- Job: one of two legs that hold an elbow bearing's plate under the top plate of a demonstration arm.
- Datum: the elbow's axis. Both ends stand vertical, in one plane.
- Lower end: rests on the bearing plate's flat top, 26 mm up and 3.2 mm in front of the axis. A 3 mm steel pin stands 9 mm out of the plate there. The joint is permanent.
- A second 6 mm leg stands 6.4 mm behind, centre to centre.
- Upper end: sits in a round socket of 6.1 mm bore, its floor 168.5 mm up and 29 mm in front of the axis. An M4 screw comes down through the floor and reaches 6.5 mm below it. A shim pack between socket and top plate, 0.5 mm as drawn and 0.1 to 0.9 mm as fitted, takes up errors in height.
- Load: 50 N of compression, if this leg takes the pair's whole share.
- Dry room, in view.
- 10 a year.

The ends are 25.8 mm out of line, yet both must stand vertical, so the leg needs two bends of about 13 degrees. Bent stainless tube does this in one piece and needs no paint.

The socket sets the outside at 6 mm. A 1.5 mm wall leaves a 3 mm bore, which suits both ends: the top is tapped M4 for 10 mm, and the foot is opened to 3.1 mm for 9.5 mm to slip over the pin. The pin locates the foot and gives the silver braze its lap.

If this leg took all 50 N over the full offset, it would see 50 × 25.8 = 1,290 N mm. At the tapped end, the weakest section, that is 76 MPa.

The bend radius is 12 mm, which stretches the outer skin by 3 / 12 = 25 %, so the tube is bought annealed. The bends lie 39 and 152 mm above the axis and leave straight tube for both holes.

The model, in FreeCAD:

```python
"""Front strut."""

import math
import FreeCAD as App
import Part
from FreeCAD import Vector

SIDES = (-1, 1)
ROD_D, ROD_TAP, ROD_BEND = 6, {4: 10, 6: 12}, 12
ROD_WALL = 1.5  # tube, bright-annealed for its bends and ground to h7
TOP, TOP_T = 180, 10
UNDER = TOP - TOP_T
CUP_FLOOR = 1
ROD_TOP = UNDER - CUP_FLOOR
STRUT_SHIM = (4, 8, 0.5)  # DIN 988, a pack of 0.1 to 0.9
STRUT_TOP = ROD_TOP - STRUT_SHIM[2]
STRUT_X = (-29, 17)
STRUT_FOOT = 3.2
STRUT_KNEES = (39, 152)
PIVOT_H = 26
STRUT_PIN, STRUT_PIN_SEAT = (3, 14), 5  # a pin locates each strut by its bore, and is the lap of the braze

Z = Vector(0, 0, 1)
STRUT_PATHS = [[Vector(x, 0, STRUT_TOP), Vector(x, 0, STRUT_KNEES[1]), Vector(s * STRUT_FOOT, 0, STRUT_KNEES[0]), Vector(s * STRUT_FOOT, 0, PIVOT_H)]
               for s, x in zip(SIDES, STRUT_X)]


def strut_bores(path):
    return [Part.makeCylinder((STRUT_PIN[0] + 0.1) / 2, STRUT_PIN[1] - STRUT_PIN_SEAT + 0.5, path[-1] - path[0], Z)]


def centre_line(points, radius):
    """A polyline with its corners rounded."""
    edges = []
    start = points[0]
    for before, corner, after in zip(points, points[1:], points[2:]):
        back = (before - corner).normalize()
        ahead = (after - corner).normalize()
        half = (math.pi - back.getAngle(ahead)) / 2
        setback = radius * math.tan(half)
        arc_start = corner + back * setback
        arc_end = corner + ahead * setback
        arc_mid = corner + (back + ahead).normalize() * (radius / math.cos(half) - radius)
        edges.append(Part.LineSegment(start, arc_start).toShape())
        edges.append(Part.Arc(arc_start, arc_mid, arc_end).toShape())
        start = arc_end
    edges.append(Part.LineSegment(start, points[-1]).toShape())
    return Part.Wire(edges)


def bent_rod(path, radius, d=ROD_D, wall=ROD_WALL, tap=4, bores=()):
    """A tube along a centre line, tapped at its start, which is the origin."""
    points = [p - path[0] for p in path]
    centre = centre_line(points, radius)
    outside, inside = [
        centre.makePipeShell([Part.Wire(Part.makeCircle(r, points[0], points[1]))], True, False)
        for r in (d / 2, d / 2 - wall)
    ]
    rod = outside.cut(inside)
    for bore in [Part.makeCylinder(tap / 2, ROD_TAP[tap], points[0], points[1]), *bores]:
        rod = rod.cut(bore)
    return rod


result = bent_rod(STRUT_PATHS[0], ROD_BEND, bores=strut_bores(STRUT_PATHS[0]))
Part.show(result)
```
